- Carries one of the two hinges of a pool robot's lid, which weighs about 0.2 kg and swings through 125° by hand.
- Datum: the floor that the block stands on is z 0; the hinge axis runs along x at y 0, z 15.9.
- The lid's blade is 4 mm thick, centred on x 0, with an eye that turns freely on a 3 mm pin. Its end has a radius of 3.1 mm.
- The pin is 12 mm long, with a straight knurl at one end, and must not creep out.
- Fixing holes in the floor, for 2.9 mm screws, are at x ±11, y 4.5. They must be reachable from above with the lid fitted.
- A step in the floor rises at y 10.5.
- Wet, chlorinated, sunlit.
- 60,000 needed yearly.

A separate block lets lid, pins and blocks be joined on the bench and then screwed down from above. It is moulded in acetal, which grips a pressed pin and lets the blade rub. Plain acetal chalks and cracks in sunlight, so the grade must be a UV-stabilised copolymer. Chlorine attacks that too, if more slowly than homopolymer, and the pressed pin keeps the ears under stress: blocks with their pins in must be soaked in chlorinated water and looked over for cracks before the grade is settled.

Two ears, 3.7 mm thick, stand either side of a slot that is about 4.6 mm wide at the pin. The blade has 0.3 mm on each side, enough for grit to wash through. Both ears have 2.95 mm holes, so they hold the 3 mm pin while the lid turns on it. The press of 0.05 mm slackens as acetal relaxes; the knurl, which bites into one ear, keeps the pin from creeping out.

The base is 31 × 12.6 × 2.5 mm and carries the screws outside the ears, where a driver reaches them. It ends at y 9, clear of the step. The ears are rounded to the blade's own radius of 3.1 mm, so they do not foul the swinging lid. Two side pins in the mould form the holes.

The part in CadQuery (millimetres):

```python
"""Hinge block. On the floor of the lid's bed, under the pin."""

import math
import cadquery as cq

WALL = 2.5
DRAFT = 0.6
PLAY = 0.3  # of wet running fits, wide enough to pass grit
SMALL_CLEAR_D = 3.2
SIDES = (-1, 1)
BAY_FLOOR = 193
HINGE_Z = 208.9
HINGE_SCREW = 11
KNUCKLE_R = 3.1
KNUCKLE_T = 4
EAR_T = 3.7
PIN_TIGHT = 2.95
HINGE_SCREW_Y = 4.5  # behind the pin, in the gap between lid and deck


def polar(r, degrees, about=(0, 0)):
    return about[0] + r * math.cos(math.radians(degrees)), about[1] + r * math.sin(math.radians(degrees))


high, slot = HINGE_Z - BAY_FLOOR, KNUCKLE_T + 2 * PLAY
half = slot / 2 + EAR_T + 0.15

profile = (
    cq.Sketch()
    .polygon([(-3.4, 1), (4, 1), polar(KNUCKLE_R, 4, (0, high)), polar(KNUCKLE_R, 174, (0, high)), (-3.4, 1)])
    .push([(0, high)])
    .circle(KNUCKLE_R)
    .reset()
    .clean()
)
ears = (
    cq.Workplane("YZ")
    .placeSketch(profile)
    .extrude(10, both=True)
    .intersect(cq.Workplane("XY").rect(2 * half, 60).extrude(25, taper=DRAFT))
    .cut(cq.Workplane("XY", origin=(0, 0, WALL)).rect(slot - 0.3, 30).extrude(25 - WALL, taper=-DRAFT))
)

base = (
    cq.Workplane("XY", origin=(0, HINGE_SCREW_Y - 1.8, 0))
    .placeSketch(cq.Sketch().rect(2 * HINGE_SCREW + 9, 12.6).vertices().fillet(2).reset())
    .extrude(WALL, taper=DRAFT)
)

# A straight hole with a lead-in at each mouth
pin_r, lead = PIN_TIGHT / 2, 0.5
pin_bore = (
    cq.Workplane("XY", origin=(0, 0, high))
    .polyline([
        (-half, 0),
        (-half, pin_r + lead),
        (-half + lead, pin_r),
        (half - lead, pin_r),
        (half, pin_r + lead),
        (half, 0),
    ])
    .close()
    .revolve(360, (0, 0, 0), (1, 0, 0))
)

screw_holes = (
    cq.Workplane("XY", origin=(0, 0, -1))
    .pushPoints([(s * HINGE_SCREW, HINGE_SCREW_Y) for s in SIDES])
    .circle(SMALL_CLEAR_D / 2)
    .extrude(WALL + 2)
)

result = ears.union(base).cut(pin_bore).cut(screw_holes)
```
